Subject: hand knob for the pressure screw on a heated press.

It screws onto an upright M10 × 1.5 steel screw, which enters 13 mm from below, and is locked by a hexagon nut, 16 mm across flats, against its underside. It is turned with the press open, so the hand only overcomes thread friction, but it must grip well with dry or gloved fingers.

On every stroke it passes closely between two steel bars. Keep it within 41 mm across and 28 mm high, measured from the face on the nut, and let the top fall to 23.5 mm or less at the rim: with the screw right up, a square edge at full height would strike the bars.

The screw brings up heat from the head; allow for 70 °C. The volume is 2,000 a year.

At 70 °C and with a nut pulled hard against it, I want a rigid plastic that keeps its shape: phenolic, pressed round a brass insert that carries the thread. The insert is a 13 mm hexagon, 18 mm long, with a groove, so it can neither spin nor pull out.

The knob is 40 mm across and 27 mm high, inside the room allowed. Seven lobes, with scallops cut 3.5 mm deep between them, give the fingers a hold. The top is domed, which also lowers the rim nearest the bars to about 23 mm, under the 23.5 mm allowed.

Below the lobes a hub, 22 mm wide at the nut and 11 mm high, covers the nut's corners. The mould parts at the top of this hub. From there the lobes taper by 1.5° and the hub by 5°, so both halves release. Each lobe is cored from below with an 8 mm deep tapered hole, to avoid thick lumps that cure slowly.

The model, in OpenSCAD:

```openscad
/* Knob. */

$fn = 96;

// small and low enough to pass between the handle bars with the screw right up
KNOB_D = 40;
KNOB_H = 27;
KNOB_RIM = 22.5;
LOBES = 7;
SCALLOP_D = 14;
SCALLOP_R = 23.5;
LOBE_FILLET = 2.5;
KNOB_TAPER = 1.5;
HUB_D = 22;
HUB_H = 11;
HUB_TAPER = 5;
INSERT_AF = 13;
INSERT_L = 18;
eps = 0.01;

function polar(r, a) = r * [cos(a), sin(a)];

// points of an arc, without its first one
function arc(centre, r, from, to) =
    let (n = 2 * ceil(abs(to - from) * $fn / 720))
    [for (i = [1:n]) centre + polar(r, from + (to - from) * i / n)];

// outline of the star, moved inwards by inset, with a lobe on +X
function star(inset) =
    let (
        half = 180 / LOBES,
        fillet_pos = KNOB_D / 2 - LOBE_FILLET,
        reach = SCALLOP_D / 2 + LOBE_FILLET,
        // angle at the knob's axis between a scallop and its fillet
        f = acos((pow(fillet_pos, 2) + pow(SCALLOP_R, 2) - pow(reach, 2))
            / (2 * fillet_pos * SCALLOP_R)),
        // half the angle that a scallop sweeps
        u = atan2(fillet_pos * sin(f), SCALLOP_R - fillet_pos * cos(f)),
        tip = half - f,
        r = LOBE_FILLET - inset
    )
    [for (i = [0:LOBES - 1])
        let (a = 2 * half * i, s = a + half)
        each concat(
            arc([0, 0], KNOB_D / 2 - inset, a - tip, a + tip),
            arc(polar(fillet_pos, s - f), r, s - f, s + u),
            arc(polar(SCALLOP_R, s), SCALLOP_D / 2 + inset, s + 180 + u, s + 180 - u),
            arc(polar(fillet_pos, s + f), r, s - u, s + f)
        )
    ];

module tapered_star(h, taper) {
    bottom = star(0);
    top = star(h * tan(taper));
    n = len(bottom);
    polyhedron(
        points = concat(
            [for (p = bottom) [p.x, p.y, 0]],
            [for (p = top) [p.x, p.y, h]]
        ),
        faces = concat(
            [[for (i = [0:n - 1]) i]],
            [[for (i = [0:n - 1]) 2 * n - 1 - i]],
            [for (i = [0:n - 1]) [i, n + i, n + (i + 1) % n, (i + 1) % n]]
        ),
        convexity = 6
    );
}

module ring(outer, bore, length) {
    difference() {
        cylinder(h = length, d = outer);
        translate([0, 0, -eps])
            cylinder(h = length + 2 * eps, d = bore);
    }
}

module insert_blank() {
    difference() {
        translate([0, 0, -eps])
            cylinder(h = INSERT_L + eps, d = INSERT_AF / cos(30), $fn = 6);
        translate([0, 0, INSERT_L / 2])
            ring(2 * INSERT_AF, INSERT_AF - 1, 3);
    }
}

// the dome is level at the top and falls to KNOB_RIM 1 mm outside the lobes
module dome() {
    drop = KNOB_H - KNOB_RIM;
    rim_r = KNOB_D / 2 + 1;
    dome_r = (pow(rim_r, 2) + pow(drop, 2)) / (2 * drop);
    sweep = asin(rim_r / dome_r);
    steps = 24;
    rotate_extrude()
        polygon(concat(
            [[0, 0], [0, KNOB_H]],
            [for (i = [1:steps])
                let (a = sweep * i / steps)
                [dome_r * sin(a), KNOB_H - dome_r + dome_r * cos(a)]],
            [[rim_r, 0]]
        ));
}

module hub() {
    h = HUB_H + eps;
    cylinder(h = h, r1 = HUB_D / 2, r2 = HUB_D / 2 + h * tan(HUB_TAPER));
}

module cores() {
    for (i = [0:LOBES - 1])
        rotate([0, 0, i * 360 / LOBES])
            translate([KNOB_D / 2 - 5, 0, HUB_H - eps])
                cylinder(h = 8 + eps, r1 = 2.25, r2 = 1.75);
}

module knob() {
    difference() {
        union() {
            intersection() {
                translate([0, 0, HUB_H])
                    tapered_star(KNOB_H - HUB_H + 1, KNOB_TAPER);
                dome();
            }
            hub();
        }
        cores();  // lobes cored from below
        insert_blank();
    }
}

knob();
```
